Design the sliding piece that frees a module from two spring tabs in its cage. Datum, in mm: x back from the cage's stop, y from the middle, z up from the underside.

The tabs rest ahead of shoulders at x 18.1 and must be lifted to within 0.2 of the sides, y ±9.175, against 10 N along x. Side grooves, z 1.5-6.8, have floors at y 8.6, then 7.75 from x 7.8. Behind the shoulders only z 2.9-5.4 is open, to x 21.1.

In front, the piece straddles a nose 17 wide with its underside at z -1.3. Ø1.3 pins guide it at x -6, z 0.7. Ø1.2 studs start 4.2 behind the pins and swing up 90° round them. The piece must stay still for 45°, then move forward about 2 mm, and return with the studs. Bail legs begin at y 9.4. 50,000 a year.

One U-shaped stamping ties both sides together, so the tabs lift at the same time. Half-hard stainless 304, 0.5 mm thick, fits between nose and bail legs, and a progressive die cuts and bends it.

Each cheek has two slots. The stud's slot is 1.5 mm wide and first follows a 4.2 mm arc round the pin for 45 degrees, so nothing moves. It then runs straight, and the stud draws the slider forward 2.15 mm. The same slot pushes it home, without a spring. The pin's slot allows 2.2 mm.

The arms dip inward to make room for the tabs. Just ahead of the shoulder each narrows to a wedge 1.8 mm high, with 0.35 of play above and below. The wedge rises at 35 degrees to a rounded crest at y 9.11, just inside the body's side. Behind the crest the tip turns in by 30 degrees, so it can't stub on the cage.

The model, in FreeCAD:

```python
"""Latch slider."""

import FreeCAD as App
import Part
from FreeCAD import Vector
from math import atan2, cos, radians, sin, tan

PLAY, FIT, GAP, CLEAR = 0.05, 0.1, 0.15, 0.2  # clearances, from close to easy
WIDTH = 18.35
SHEET, BEND_R, CORNER_R = 0.5, 0.5, 0.4
PIVOT_X, PIVOT_Z = -6, 0.7
PIN_D = 1.3
DWELL = 45
LIFT = 2.15
STROKE = 2.2
CAM_R = 4.2
CAM_W = 1.5
SLIDER_X, SLIDER_Y, SLIDER_Z = (-7.4, -0.3), 8.9, -1.85  # y and z: middle of the sheet
NOTCH_DEPTH, NOTCH_Y, NOTCH_R = 1.7, (5, 6.7), 2
ARM_Z = (1.7, 6.6)
ARM_END_X = 17
WEDGE_Z = (3.25, 5.05)
DIP_X, DIP, WEDGE_ANGLE, WEDGE_END_X = (12, 18.3), 0.9, 35, 20.9
TIP_ANGLE = 30  # behind its crest the wedge turns in, so that it can't stub on the cage
CREST_X, CREST_Y = DIP_X[1] + (DIP + FIT) / tan(radians(WEDGE_ANGLE)), SLIDER_Y + FIT
ARM_PATH = [(SLIDER_X[1], SLIDER_Y), (DIP_X[0], SLIDER_Y), (DIP_X[1], SLIDER_Y - DIP), (CREST_X, CREST_Y),
            (WEDGE_END_X - FIT, CREST_Y - (WEDGE_END_X - FIT - CREST_X) * tan(radians(TIP_ANGLE)))]


def prism(points, direction):
    """Polygon, extruded."""
    return Part.Face(Part.makePolygon(points + points[:1])).extrude(direction)


def strip(points, height, width=SHEET, radius=BEND_R):
    """Upright bent strip, about its middle line."""
    headings = [atan2(y1 - y0, x1 - x0) for (x0, y0), (x1, y1) in zip(points, points[1:])]
    left, right, bends = [], [], []
    for (x, y), a, b in zip(points, headings[:1] + headings, headings + headings[-1:]):
        offset = width / 2 / cos((b - a) / 2)
        dx, dy = -offset * sin((a + b) / 2), offset * cos((a + b) / 2)
        left.append(Vector(x + dx, y + dy, 0))
        right.append(Vector(x - dx, y - dy, 0))
        if a != b:
            inner, outer = (left[-1], right[-1]) if b > a else (right[-1], left[-1])
            bends += [(inner, radius), (outer, radius + width)]
    body = prism(left + right[::-1], Vector(0, 0, height))
    for corner, r in bends:
        middle = corner + Vector(0, 0, height / 2)
        edge = min(body.Edges, key=lambda e: (e.CenterOfMass - middle).Length)
        body = body.makeFillet(r, [edge])
    return body


def channel_block(half_width, bottom, radius):
    """Block with rounded lower edges, as long as the slider's cheeks."""
    length = SLIDER_X[1] - SLIDER_X[0]
    block = Part.makeBox(length, 2 * half_width, ARM_Z[1] - bottom, Vector(SLIDER_X[0], -half_width, bottom))
    edges = [e for e in block.Edges if e.BoundBox.XLength > length / 2 and e.CenterOfMass.z < bottom + radius]
    return block.makeFillet(radius, edges)


def from_pivot(x, z):
    """Point beside the slider, about the pivot."""
    return Vector(PIVOT_X + x, -WIDTH, PIVOT_Z + z)


def slot(start, end, width):
    """Straight slot across the slider, between the centres of its round ends."""
    a, b = from_pivot(*start), from_pivot(*end)
    along = (b - a).normalize() * (width / 2)
    across = Vector(-along.z, 0, along.x)
    outline = Part.Wire([
        Part.LineSegment(a + across, b + across).toShape(),
        Part.Arc(b + across, b + along, b - across).toShape(),
        Part.LineSegment(b - across, a - across).toShape(),
        Part.Arc(a - across, a - along, a + across).toShape(),
    ])
    return Part.Face(outline).extrude(Vector(0, 2 * WIDTH, 0))


def curved_slot(radius, angle, width):
    """Slot across the slider, along an arc about the pivot that starts level with it."""
    def polar(r, degrees):
        return from_pivot(r * cos(radians(degrees)), r * sin(radians(degrees)))

    inner, outer = radius - width / 2, radius + width / 2
    forward = Vector(-sin(radians(angle)), 0, cos(radians(angle))) * (width / 2)
    outline = Part.Wire([
        Part.Arc(polar(outer, 0), polar(outer, angle / 2), polar(outer, angle)).toShape(),
        Part.Arc(polar(outer, angle), polar(radius, angle) + forward, polar(inner, angle)).toShape(),
        Part.Arc(polar(inner, angle), polar(inner, angle / 2), polar(inner, 0)).toShape(),
        Part.Arc(polar(inner, 0), from_pivot(radius, -width / 2), polar(outer, 0)).toShape(),
    ])
    return Part.Face(outline).extrude(Vector(0, 2 * WIDTH, 0))


def cut_cam_slots(cheek):
    """Slots in a slider cheek, about the pivot: the cam's dwell and lift, and the pin's, whose ends stop the slider."""
    dwell_end = (CAM_R * cos(radians(DWELL)), CAM_R * sin(radians(DWELL)))
    lift_end = (LIFT + GAP, CAM_R)
    dwell = curved_slot(CAM_R, DWELL, CAM_W)
    lift = slot(dwell_end, lift_end, CAM_W)
    play = CLEAR + PLAY
    pin = slot((play / 2, 0), (STROKE - play / 2, 0), PIN_D + play)
    return cheek.cut(dwell).cut(lift).cut(pin)


def plate_notch():
    front, floor = SLIDER_X[0], SLIDER_X[0] + NOTCH_DEPTH
    half = [(front - 1, NOTCH_Y[1] + 1.5), (front, NOTCH_Y[1] + 1.5), (front, NOTCH_Y[1]), (floor, NOTCH_Y[0])]
    points = half + [(x, -y) for x, y in reversed(half)]
    notch = prism([Vector(x, y, 0) for x, y in points], Vector(0, 0, SLIDER_Z - SHEET))
    edges = [e for e in notch.Edges if e.BoundBox.ZLength > 1 and abs(e.CenterOfMass.y) < NOTCH_Y[1] + 1]
    return notch.makeFillet(NOTCH_R, edges)


def cheek_outline(bottom, tip):
    """One side of the slider: cheek, arm and wedge."""
    (front, rear), (low, high) = SLIDER_X, ARM_Z
    points = [(front, bottom), (rear, bottom), (rear, low), (ARM_END_X, low), (ARM_END_X, WEDGE_Z[0]), (tip, WEDGE_Z[0]),
              (tip, WEDGE_Z[1]), (ARM_END_X, WEDGE_Z[1]), (ARM_END_X, high), (front, high)]
    outline = prism([Vector(x, -WIDTH, z) for x, z in points], Vector(0, 2 * WIDTH, 0))
    edges = [e for e in outline.Edges if e.BoundBox.YLength > WIDTH and e.CenterOfMass.z > 0]
    return outline.makeFillet(CORNER_R, edges)


channel = channel_block(SLIDER_Y + SHEET / 2, SLIDER_Z - SHEET / 2, BEND_R + SHEET).cut(
    channel_block(SLIDER_Y - SHEET / 2, SLIDER_Z + SHEET / 2, BEND_R)
)
arm = strip(ARM_PATH, ARM_Z[1])

slider = (
    channel.fuse(arm)
    .fuse(arm.mirror(Vector(0, 0, 0), Vector(0, 1, 0)))
    .common(cut_cam_slots(cheek_outline(SLIDER_Z - SHEET, WEDGE_END_X)))
    .cut(plate_notch())
    .removeSplitter()
)

result = slider
Part.show(result)
```
